The roll axis of a robot's forearm is driven by a small motor beside it, through one pair of spur gears. Please design the motor's gear, 300 a year.

From the motor's flange face: the shaft is Ø14 and 30 long, with a 5 mm key standing 2 proud and a collar up to 3. The wheel, 48 teeth of module 1.5 at 20°, lies between 22.9 and 39.9. The axes are 58.5 apart. The room ends at 44.

The motor is fitted with the gear already on its shaft, through a Ø50 hole. Peak torque is 1.2 N m, reversing, at up to 3,000 rpm, in grease. Nobody can reach the gear once the motor is in.

The distance of 58.5 mm calls for 78 teeth together, which leaves 30 for this gear. Its outside is then 48 mm, and it just passes the Ø50 hole on the motor.

The force is small: 1.2 / 0.0225 = 53 N. Strength decides nothing, but the gear reverses all day and can't be inspected, so I use 42CrMo4, hobbed, induction hardened and ground in the bore.

The wheel lies partly beyond the shaft's end. The piece therefore runs from 5 to 40, with 18 mm of teeth at the far end and a Ø30 hub that grips the shaft behind them. At 53 N the 10 mm overhang is harmless. The key takes the torque. An M5 set screw through the hub, a quarter turn from the keyway, stops it creeping along the shaft; it is tightened before the motor goes in, with medium thread lock, since a loose screw would drop among the teeth.

CAD program (FreeCAD, mm):

```python
"""J4 pinion: the motor's gear for the roll axis. z = 0 is the hub's end, 5 mm from the motor's flange face, and z runs away from the motor."""

import math
import FreeCAD as App
import Part
from FreeCAD import Vector


def polar(radius, angle):
    return Vector(radius * math.cos(math.radians(angle)), radius * math.sin(math.radians(angle)), 0)


MOTOR_60 = {
    "shaft": (14, 30),
    "key": (5, 2),  # width, and how far it stands out
}
J4_GEARS = (1.5, 30, 48)
BACKLASH = 0.08
J4_PINION_W = 18
J4_PINION_L = 35
J4_PINION_D = J4_GEARS[0] * (J4_GEARS[1] + 2)
J4_PINION = [(14, 0, 0.5), (30, 0, 0.5), (30, J4_PINION_L - J4_PINION_W), (J4_PINION_D, J4_PINION_L - J4_PINION_W, 0.5), (J4_PINION_D, J4_PINION_L, 0.5), (14, J4_PINION_L, 0.5)]
J4_PINION_TAP = (Vector(0, 15, 8), 5, 9)  # spot, d, depth


def broken(points):
    """An outline of (d, z) or (d, z, chamfer) as plain (radius, z) corners."""
    corners, out = [Vector(p[0] / 2, 0, p[1]) for p in points], []
    for k, (p, here) in enumerate(zip(points, corners)):
        if len(p) > 2:
            for end in (corners[k - 1], corners[(k + 1) % len(corners)]):
                out.append(here + (end - here).normalize() * p[2])
        else:
            out.append(here)
    return out


def half_section(points):
    """The face that, turned about z, gives the round piece with this outline."""
    corners = broken(points)
    return Part.Face(Part.makePolygon(corners + corners[:1]))


def spline(points):
    curve = Part.BSplineCurve()
    curve.interpolate(points)
    return curve.toShape()


def teeth(module, count):
    """Involute teeth of 20 degrees, one of them on +x. The blank gives them their tips."""
    pitch = module * count / 2
    base, tip, root = pitch * math.cos(math.radians(20)), pitch + 1.1 * module, pitch - 1.25 * module

    def roll(r):
        return math.degrees(math.sqrt(max(r * r / base / base - 1, 0)) - math.acos(min(base / r, 1)))

    def half(r):
        return 90 / count - math.degrees(BACKLASH / 2 / pitch) + roll(pitch) - roll(r)

    low = root + 0.3 * module
    flank = [(root, half(low) + math.degrees(0.22 * module / root))]
    for k in range(6):
        r = low + (tip - low) * k / 5
        flank.append((r, half(r)))
    edges = []
    for k in range(count):
        up, down, onward = [[polar(r, 360 * (k + step) / count + way * a) for r, a in flank] for step, way in ((0, -1), (0, 1), (1, -1))]
        edges += [
            spline(up),
            Part.Arc(up[-1], polar(tip, 360 * k / count), down[-1]).toShape(),
            spline(down[::-1]),
            Part.Arc(down[0], polar(root, 360 * (k + 0.5) / count), onward[0]).toShape(),
        ]
    face = Part.Face(Part.Wire(edges))
    return face.translated(Vector(0, 0, -10)).extrude(Vector(0, 0, 80))


def keyway(motor, start, end):
    """A DIN 6885 keyway toward +x, for this motor's shaft."""
    width, out = motor["key"]
    return Part.makeBox(motor["shaft"][0] / 2 + out + 0.3, width, end - start, Vector(0, -width / 2, start))


# The blank's seam lies in a gap between two teeth
section = half_section(J4_PINION)
section.rotate(Vector(0, 0, 0), Vector(0, 0, 1), 180 / J4_GEARS[1])
pinion = section.revolve(Vector(0, 0, 0), Vector(0, 0, 1), 360)
pinion = pinion.common(teeth(*J4_GEARS[:2]))
pinion = pinion.cut(keyway(MOTOR_60, -1, J4_PINION_L + 1))

spot, d, depth = J4_PINION_TAP
pinion = pinion.cut(Part.makeCylinder(d / 2, depth + 2, spot + Vector(0, 1, 0), Vector(0, -1, 0)))

result = pinion
Part.show(result)
```
